- Guides the lower edges of 60 tungsten leaves that slide side by side to shape a beam. Two per machine, 500 a year.
- Datum: beam axis, with x along the slide, and the leaves' mid-height. The beam source is 515 mm above it.
- Leaves: 160 mm long, from x = 100. In order 10 of 5 mm, 40 of 2.5 mm and 10 of 5 mm, each with 0.1 mm play, all fanned out from the source. A 1.4 mm bead, centred 30.85 mm below mid-height along the leaf, runs on each lower edge.
- Load: about 34 kg of leaves, sliding dry through 75 mm.
- Side cheeks: 14 mm wide, centred at y = ±118, undersides 30 mm below mid-height; M5 screws at x = 120 and 235.
- A motor plate closes the rear at x = 265.
- The carriage travels over a fixed plate 37 mm below mid-height.

Only 7 mm lie between the cheeks and the fixed plate. The floor takes 6 mm and leaves 1 mm of clearance, so its M5 screws are countersunk flush from below.

Sixty tracks, 1.5 mm wide, give each bead 0.1 mm of play. Because the leaves fan out, the tracks lie about 6% further apart than the leaves do at mid-height: 2.76 mm for thin ones. That leaves lands of only about 1.26 mm, which must bear sliding tungsten, so I choose C45 steel over aluminium.

The tracks are 1.6 mm deep in the middle and about 1.0 mm at the sides, where the leaning beads sit higher. At least 4.4 mm of plate remains below them.

The blank, 165 × 250 mm, is cut from plate and drilled. The tracks are then milled in one clamping, since their spacing matters more than anything else here.

CAD program (CadQuery, mm):

```python
"""Carriage floor. Heights count from the room's floor, so the leaves' mid-height is at z = 1780."""

import math
import cadquery as cq


def grid(us, vs):
    return [(u, v) for u in us for v in vs]


def both(size):
    return -size, size


ISO = 1295  # height of the gantry axis
TARGET = ISO + 1000
CLEAR = {2: 2.4, 3: 3.4, 4: 4.5, 5: 5.5, 6: 6.6, 8: 9, 10: 11, 12: 13.5, 16: 17.5, 20: 22}  # ISO 273 medium
LEAF_Z = 1780
LEAF_PLAY = 0.1
LEAF_BANK = [5] * 10 + [2.5] * 40 + [5] * 10
LEAF_FOCUS = TARGET - LEAF_Z
LEAF_RIB = 30.85
LEAF_TRACK = 1.5
BANK_HALF, CHEEK, FLOOR_Z = 111, 14, (LEAF_Z - 36, LEAF_Z - 30)
CARRIAGE_X = (100, 265)
CARRIAGE_SCREWS = grid((120, 235), both(BANK_HALF + CHEEK / 2))


def leaf_places():
    """Place across the bank and lean (in radians) of each leaf. They fan out from the target."""
    half, edge, lean = [], 0, 0
    for thick in LEAF_BANK[len(LEAF_BANK) // 2:]:
        wedge = (thick + LEAF_PLAY) / LEAF_FOCUS
        pitch = (thick + LEAF_PLAY) / math.cos(lean + wedge / 2)
        half.append((edge + pitch / 2, lean + wedge / 2))
        edge, lean = edge + pitch, lean + wedge
    return [(-y, -lean) for y, lean in reversed(half)] + half


def leaf_tracks():
    """Place across the bank and floor of each leaf's groove."""
    return [
        (
            round(y + LEAF_RIB * math.sin(lean), 2),
            round(LEAF_Z - LEAF_RIB * math.cos(lean) - LEAF_TRACK / 2, 2),
        )
        for y, lean in leaf_places()
    ]


length = CARRIAGE_X[1] - CARRIAGE_X[0]

tracks = cq.Workplane("YZ", origin=(CARRIAGE_X[0], 0, 0))
for y, z in leaf_tracks():
    tracks = tracks.moveTo(y, (z + LEAF_Z) / 2).rect(LEAF_TRACK, LEAF_Z - z)
tracks = tracks.extrude(length)

# Countersinks for ISO 10642 screws, whose heads lie flush with the underside
floor = (
    cq.Workplane("XY", origin=(sum(CARRIAGE_X) / 2, 0, FLOOR_Z[0]))
    .box(length, 2 * (BANK_HALF + CHEEK), FLOOR_Z[1] - FLOOR_Z[0], centered=(True, True, False))
    .edges("|Z")
    .fillet(3)
    .faces("<Z")
    .workplane(origin=(0, 0, FLOOR_Z[0]))
    .pushPoints(CARRIAGE_SCREWS)
    .cskHole(CLEAR[5], 2 * 1.12 * 5, 90)
    .cut(tracks)
)

result = floor
```
